Gloved fingers slide an analytical balance's two glass doors and flip its glass lid by identical grips, one on each pane, so 9,000 are needed a year. Each sits on the outside of a 3 mm pane with two 4 mm holes 52 mm apart, through which M3 thumb screws come from inside and reach 6 mm beyond the outer face; they are undone by hand for cleaning. Sliding or flipping takes under 2 N, but pulling the lid off its hinge pegs can put 40 N across the grip, parallel to the glass, and the surface is wiped with water or 70% ethanol.

One grip has to suit doors and lid, so I chose a plain symmetrical bar, 62 mm long and about 12.4 mm high at its crown. Its long flanks give fingers something to push in either direction. It narrows from 8 mm at the glass to 4 mm at the top, and the crown falls toward both ends on a 125 mm radius.

It is moulded in ABS, which takes chrome plating well; the metal skin then meets the ethanol. A hollow from below, 45 mm long and 8.5 mm deep, leaves side walls of 1.7 to 1.9 mm, so the visible flanks do not sink. Its sides slope 8 degrees to follow the outside.

The ends stay solid for two M3 threads, 7 mm deep, 1 mm more than the screws reach. A 40 N pull at the top, 12 mm off the glass, levers on the bar's edge 4 mm from the screws: 40 x 12 / 4 = 120 N, or 60 N a screw, which 6 mm of thread in ABS holds.

CAD program (CadQuery, mm):

```python
"""Handle."""

from math import radians, tan
import cadquery as cq

DRAFT = 2
HANDLE_L = 62
HANDLE_H = 12.5
HANDLE_PITCH = 52
HANDLE_TAPPED = 7


def both(points):
    return points + [(-x, y) for x, y in reversed(points)]


# front view, with drafted ends
lean = HANDLE_H * tan(radians(DRAFT))
handle = (
    cq.Workplane("XZ")
    .polyline(both([(HANDLE_L / 2, 0), (HANDLE_L / 2 - lean, HANDLE_H)]))
    .close()
    .extrude(5, both=True)
)

# side view (y, z), drawn out to both sides
side = (
    cq.Workplane("YZ")
    .polyline(both([(4, 0), (2, HANDLE_H)]))
    .close()
    .extrude(HANDLE_L, both=True)
)

# arched top
arch = (
    cq.Workplane("XZ")
    .center(0, HANDLE_H - 125.1)
    .circle(125)
    .extrude(5, both=True)
)

handle = handle.intersect(side).intersect(arch)
handle = handle.edges("not <Z").fillet(0.6)

# hollow underside and screw holes
pocket = cq.Workplane("XY").rect(HANDLE_PITCH - 7, 4.2).extrude(8.5, taper=8)
holes = (
    cq.Workplane("XY")
    .rarray(HANDLE_PITCH, 1, 2, 1)
    .circle(3 / 2)
    .extrude(HANDLE_TAPPED)
)

result = handle.cut(pocket).cut(holes)
```
